Four telescopic struts catch a falling wearer, and each has an outer tube of 36 mm bore in which a 32 mm aluminium tube shoots out by 120 mm. Design the bearing at the outer tube's mouth. Heights are from the mouth's outer face: a retaining lip fills the first 2 mm, an M4 guide screw crosses at 9 mm, and a catch 5 mm thick swings through the wall from 21 mm upward, 45 degrees round from the screw. At full stroke a foam buffer on the inner tube arrives at 32 mm and must land on the part. With the strut fully out, a side load on its tip puts about 3.5 kN across the bearing. It runs dry, rarely but fast; 160 a year.

A dry, quick stroke against aluminium suits acetal, turned from rod. The length follows from the lip and the buffer: 30 mm, from 2 to 32. 3.5 kN over 32 × 30 mm is a mean of 3.6 MPa, far below acetal's yield of about 65.

The load is not even, because the inner tube bends as it leaves the mouth. The bore therefore opens by 0.2 mm in radius over the last 10 mm, or the tube would bear on the edge alone. The bore is 32.3 mm and the outside 35.7; that play takes up the scatter of drawn tube.

A notch 8 mm wide, milled from 21 mm to the inner end, lets the catch pass. A 4.2 mm hole takes the guide screw, which also keeps the bush from turning, so the notch stays in line with the catch.

The model, in FreeCAD:

```python
"""Socket bush."""

import math
import FreeCAD as App
import Part
from FreeCAD import Vector

SOCKET_D = 40
SLEEVE_D = 32
ROD_D = 24
SOCKET_END = 210
BORES = {SOCKET_D: 36, SLEEVE_D: 29, ROD_D: 20}
BUSH_PLAY = 0.3
OVERTRAVEL = 4
HEAD_TOP = 4
SCREW_PASS = 4.2
TUBE_TOP = HEAD_TOP + OVERTRAVEL
GUIDE_LAND = 13
GUIDE_L = 7
BUSH_EASE = (0.2, 10)
BUFFER_T = 10
BUFFERS = {SLEEVE_D: 3, ROD_D: 2}
RACK_PITCH = 12
WINDOW = (8, 7)
WINDOW_R = 1.6
SLEEVE_TEETH = 10
SLEEVE_STROKE = SLEEVE_TEETH * RACK_PITCH
GUIDE_SCREW_Z = 9
GUIDE_ANGLE = 45
LIP_H = 2
CATCH_WINDOW = (21, 43)


def polar(r, degrees):
    return r * math.cos(math.radians(degrees)), r * math.sin(math.radians(degrees))


GUIDE_END = TUBE_TOP + GUIDE_LAND + GUIDE_L
BUFFER_END = {d: GUIDE_END + count * BUFFER_T for d, count in BUFFERS.items()}
SOCKET_BUSH_L = SOCKET_END - LIP_H - BUFFER_END[SLEEVE_D] - SLEEVE_STROKE


def cut_windows(part, spans, d):
    for top, bottom in spans:
        window = Part.makeBox(d, WINDOW[0], bottom - top, Vector(0, -WINDOW[0] / 2, -bottom))
        corners = [e for e in window.Edges if e.BoundBox.XLength > d / 2]
        part = part.cut(window.makeFillet(WINDOW_R, corners))
    return part


def mouth_bush(inner, outer, length):
    d, bore, (ease, eased) = BORES[outer] - BUSH_PLAY, inner + BUSH_PLAY, BUSH_EASE
    end, bevel = LIP_H + length, 0.3
    points = [
        (bore / 2 + ease, LIP_H),
        (d / 2, LIP_H),
        (d / 2, end - bevel),
        (d / 2 - bevel, end),
        (bore / 2, end),
        (bore / 2, LIP_H + eased),
    ]
    profile = Part.makePolygon([Vector(x, 0, z) for x, z in points + points[:1]])
    bush = Part.Face(profile).revolve(Vector(0, 0, 0), Vector(0, 0, 1), 360)
    screw = Part.makeCylinder(
        SCREW_PASS / 2,
        4,
        Vector(*polar(d / 2, GUIDE_ANGLE), GUIDE_SCREW_Z),
        Vector(*polar(-1, GUIDE_ANGLE), 0),
    )
    return bush.cut(screw)


part = mouth_bush(SLEEVE_D, SOCKET_D, SOCKET_BUSH_L)
part = cut_windows(part, [(-CATCH_WINDOW[1] - 10, -CATCH_WINDOW[0])], SOCKET_D)

result = part
Part.show(result)
```
